Two of these stand side by side on the base of a bench force tester and carry its column; 200 are needed a year, and one part must serve left and right. Measured front to back from the support's middle, M6 tie bolts pass upright through it at ±21.5 mm, from the base to the column. The base has two 4 mm dowels at ±9 mm, standing 5 mm proud. The plate above, 65 mm over the base, has one such dowel over each support: at -9 mm (forward) on the left, at +9 mm on the right. The supports' middle planes are 56 mm apart. Midway between them and 18.5 mm ahead of their middle turns a pulley with a 36 mm flange, and a 2.4 mm belt must pass over that flange. At worst each support's share is 245 N of lift, acting 169.5 mm ahead of its middle.

The lift tips the column backwards, so length front to back matters most. I make the block 56 mm long. About its rear edge the front bolt then holds 245 x 197.5 / 49.5 = 980 N, which is light work for an M6.

Thickness is limited by the belt. At 12 mm the inner face lies 22 mm from the pulley's axis, 4 mm clear of the flange, and 2.7 mm of metal is left beside each 6.6 mm bolt hole.

It is milled from 6061 plate, 65 mm high, with square ends, then tumbled and anodised. Each end has a 4.03 mm hole and a slot 5 mm long for the dowels. The lower slot runs front to back and takes up the pitch of the base's two dowels. The upper slot runs sideways. On the left the plate's dowel falls in that slot and on the right in the hole, so the same part fits both sides and the 56 mm spacing needn't be exact.

The model, in build123d:

```python
"""Column support. Origin: the middle of its foot."""

import math
from build123d import *

UP = (0, 0, 1)
DOWN = (0, 0, -1)
RIGHT = (1, 0, 0)
BACK = (0, 1, 0)
ON_FLOOR, HANGING = (Align.CENTER, Align.CENTER, Align.MIN), (Align.CENTER, Align.CENTER, Align.MAX)
CLEARANCE = {2.5: 2.9, 3: 3.4, 4: 4.5, 5: 5.5, 6: 6.6}
DRILL_POINT = 140
LEAD_IN = 0.3
DOWEL_D = 4
DOWEL_DEPTH = 6
DOWEL_TIGHT, DOWEL_LOOSE, DOWEL_SLOT = 3.98, 4.03, 5  # a pair is pressed into one piece, and slips into a hole and a slot of the other
REAM_STOCK, REAM_SHORT = 0.2, 0.5
PLATE_T = 10
PED_H = 75
PED_CLEAR = PED_H - PLATE_T
TIE_FRONT = -3
TIE_BACK = 40
SUPPORT_T, SUPPORT_L, SUPPORT_Y, SUPPORT_DOWEL = 12, 56, (TIE_FRONT + TIE_BACK) / 2, 9
SUPPORT_TIES = [(0, y - SUPPORT_Y) for y in (TIE_FRONT, TIE_BACK)]
SUPPORT_PINS = [(0, -SUPPORT_DOWEL), (0, SUPPORT_DOWEL)]


def on_z(z, pattern):
    return [(x, y, z) for x, y in pattern]


def facing(way, points, origin=(0, 0, 0)):
    """A place at each point whose z axis points that way."""
    return [Plane(Vector(p) + Vector(origin), x_dir=BACK if way[0] else RIGHT, z_dir=way).location for p in points]


def drilled(d, depth):
    """A blind hole with the drill's point."""
    Cylinder(d / 2, depth, align=HANGING, mode=Mode.SUBTRACT)
    with Locations((0, 0, -depth)):
        Cone(0, d / 2, d / 2 / math.tan(math.radians(DRILL_POINT / 2)), align=HANGING, mode=Mode.SUBTRACT)


def bored(d, depth, lead_in=0):
    Cylinder(d / 2, depth, align=HANGING, mode=Mode.SUBTRACT)
    if lead_in:
        Cone(d / 2, d / 2 + lead_in, lead_in, align=HANGING, mode=Mode.SUBTRACT)


def dowel_hole(d=DOWEL_TIGHT):
    drilled(DOWEL_D - REAM_STOCK, DOWEL_DEPTH + REAM_SHORT)
    bored(d, DOWEL_DEPTH, LEAD_IN)


def dowel_seats(way, points, along=None):
    """Where a pair of dowels slips in: a hole, and a slot that takes up their pitch."""
    hole, slot = map(Vector, points)
    with Locations(facing(way, [hole])):
        dowel_hole(DOWEL_LOOSE)
    with BuildSketch(Plane(slot, x_dir=along or slot - hole, z_dir=way)) as section:
        SlotOverall(DOWEL_SLOT, DOWEL_LOOSE)
    extrude(section.sketch, -DOWEL_DEPTH, dir=way, mode=Mode.SUBTRACT)


with BuildPart() as support:
    Box(SUPPORT_T, SUPPORT_L, PED_CLEAR, align=ON_FLOOR)
    for way, z, pins, along in ((UP, PED_CLEAR, SUPPORT_PINS[::-1], RIGHT), (DOWN, 0, SUPPORT_PINS, BACK)):
        with Locations(facing(way, on_z(z, SUPPORT_TIES))):
            bored(CLEARANCE[6], PED_CLEAR, LEAD_IN)
        dowel_seats(way, on_z(z, pins), along)

result = support.part
```
